A pressure sensor on the underside of a circuit board watches the suction in a cleaning robot's air duct. It reads through a short moulded chimney below it, 9.3 mm outside and 6 mm inside at its top. Sensor and chimney are on one axis, and the gap between board and chimney is 1.0 mm once the board is screwed down, give or take moulding scatter. Seal that gap against 4.6 kPa without pushing hard on the board. The seal is placed by hand on the chimney before the board goes on, and mustn't fall off meanwhile. 50,000 a year.

The gap varies and the board shouldn't be bent, so the seal has to be soft. Closed-cell foam, 1.5 mm thick, is squeezed by a third in the 1.0 mm gap and still touches if the gap grows by a few tenths. The closed cells keep air from seeping through it.

The ring is 11 mm outside and 5 mm inside. It overhangs the chimney's rim by 0.8 mm outside and 0.5 mm inside, so a ring placed up to half a millimetre off centre still covers the whole rim. Adhesive on one face holds it until the board arrives.

A plain washer of sheet foam needs only a steel-rule die.

The part in build123d (millimetres):

```python
"""Sensor gasket."""

import math
from build123d import *

DRAFT = 0.6
GASKET_T = 1.5
SENSOR_GASKET = (11, 5)
BASE = (Align.CENTER, Align.CENTER, Align.MIN)


def slope(height, draft=DRAFT):
    """How far a drafted wall leans over that height."""
    return height * math.tan(math.radians(draft))


def posts(places, r, z0, z1, mode=Mode.ADD, draft=DRAFT):
    """Round posts or holes of radius r at z0, narrowing toward z1."""
    ends = (r, r - slope(abs(z1 - z0), draft))[:: 1 if z1 > z0 else -1]
    with Locations(*[(x, y, min(z0, z1)) for x, y in places]):
        if draft:
            Cone(*ends, abs(z1 - z0), align=BASE, mode=mode)
        else:
            Cylinder(r, abs(z1 - z0), align=BASE, mode=mode)


def holes(places, d, z0, z1, lead_in=0.0):
    """Straight holes from z0 to z1, with a chamfer at their mouth, z0."""
    posts(places, d / 2, z0, z1, Mode.SUBTRACT, 0)
    if lead_in:
        posts(places, d / 2 + lead_in, z0, z0 + math.copysign(lead_in, z1 - z0), Mode.SUBTRACT, 45)


def washer(outside, bore, thickness):
    with BuildPart() as ring:
        Cylinder(outside / 2, thickness, align=BASE)
        holes([(0, 0)], bore, 0, thickness)
    return ring.part


result = washer(*SENSOR_GASKET, GASKET_T)
```
